The truck of a drawout circuit breaker has a sheet-steel base, open below. This part crosses the base near its rear wheels. It stiffens the deck, takes thrust from the racking screw and carries equipment.

Positions are from the truck's centreline (x, right positive) and the floor (z).

- Base: side walls' inner faces at x = ±492 mm, deck's underside at z = 205 mm, inside bend radius 5 mm.
- Two 6 mm ribs from the screw's block meet its front face at x = ±49 mm, from z = 162 mm up.
- Thrust: about 8 kN along the truck, both ways (40 N m on an M30 screw, over an effective arm of 5 mm with friction).
- M10 bolts at z = 180 mm: x = 212 and 254 mm for a rating key, x = -169 and -401 mm for the control plugs' hanger.
- A harness passes below, up to z = 158 mm.
- Indoors; 150 a year.

The thrust has to get from two narrow ribs into the wide base. A flat bar of sheet does that: it spans the full 984 mm between the side walls, and its upper edge is welded to the deck, so the load passes into the deck along that edge.

It is laser cut from 6 mm S235, which welds readily to the base and is painted with it. All the holes are cut in the same pass, and nothing needs folding.

The lower edge stands at z = 162 mm. That leaves 4 mm over the harness's opening and makes the part 43 mm high, enough for the M10 holes with 12.5 mm of metal below them. These holes are 11 mm wide, so the bolted parts can be shifted slightly as they are fitted.

The two upper corners are cut off by 6 mm, because square corners would foul the base's inside bends. There is also a 13 mm hole at x = 156 mm.

The model, in build123d:

```python
"""Cross member. x and z are as in the brief; y runs rearward from the front face of the truck's upright steel shield."""

from math import dist
from build123d import *

def about(middle, width):
    return (middle - width / 2, middle + width / 2)


def symmetric(*half):
    """A closed outline from its right half."""
    return [*half, *[(-p[0], *p[1:]) for p in reversed(half)]]


O = (0, 0)
CLEAR = {3: 3.4, 4: 4.5, 5: 5.5, 6: 6.6, 8: 9, 10: 11, 12: 13.5, 16: 17.5}
BASE_HALF = 497
DECK = 210
BASE_T = 5
BASE_IN = BASE_HALF - BASE_T
UNDER = DECK - BASE_T
CROSS_Y, CROSS_FOOT, CROSS_BOLT_Z = (517, 523), 162, 180
RATING_X, RATING_PITCH = 233, 42
HANGER_BOLT_X = (-169, -401)
CUT = Mode.SUBTRACT
WAYS = {"X": (1, 0, 0), "Y": (0, 1, 0), "Z": (0, 0, 1)}


def across(axis, start):
    return {"X": Plane.YZ.offset(start), "Y": Plane.XZ.offset(-start), "Z": Plane.XY.offset(start)}[axis]


def outline(points):
    """A face through corners (u, v) or (u, v, radius)."""
    if sum(a[0] * b[1] - b[0] * a[1] for a, b in zip(points, [*points[1:], points[0]])) < 0:
        points = points[::-1]
    with BuildSketch(mode=Mode.PRIVATE) as sketch:
        Polygon(*[p[:2] for p in points], align=None)
        for radius in sorted({p[2] for p in points if len(p) > 2}):
            fillet([v for v in sketch.vertices() if any(p[2:] == (radius,) and dist(p[:2], (v.X, v.Y)) < 1e-4 for p in points)], radius)
    return sketch.sketch


def plate(axis, span, shape, mode=Mode.ADD):
    """An outline or a sketch, extruded along the axis over span."""
    face = outline(shape) if isinstance(shape, list) else shape
    extrude(across(axis, min(span)) * face, abs(span[1] - span[0]), dir=WAYS[axis], mode=mode)


def rounds(axis, span, d, *centres, mode=Mode.ADD):
    with BuildSketch(mode=Mode.PRIVATE) as sketch:
        with Locations(*(centres or [O])):
            Circle(d / 2)
    plate(axis, span, sketch.sketch, mode)


def holes(axis, span, d, *centres):
    rounds(axis, span, d, *centres, mode=CUT)


with BuildPart() as piece:
    plate("Y", CROSS_Y, symmetric((BASE_IN, CROSS_FOOT), (BASE_IN, UNDER - 6), (BASE_IN - 6, UNDER)))
    holes("Y", CROSS_Y, CLEAR[10], *[(x, CROSS_BOLT_Z) for x in (*about(RATING_X, RATING_PITCH), *HANGER_BOLT_X)])
    holes("Y", CROSS_Y, 13, (156, CROSS_BOLT_Z))

result = piece.part
```
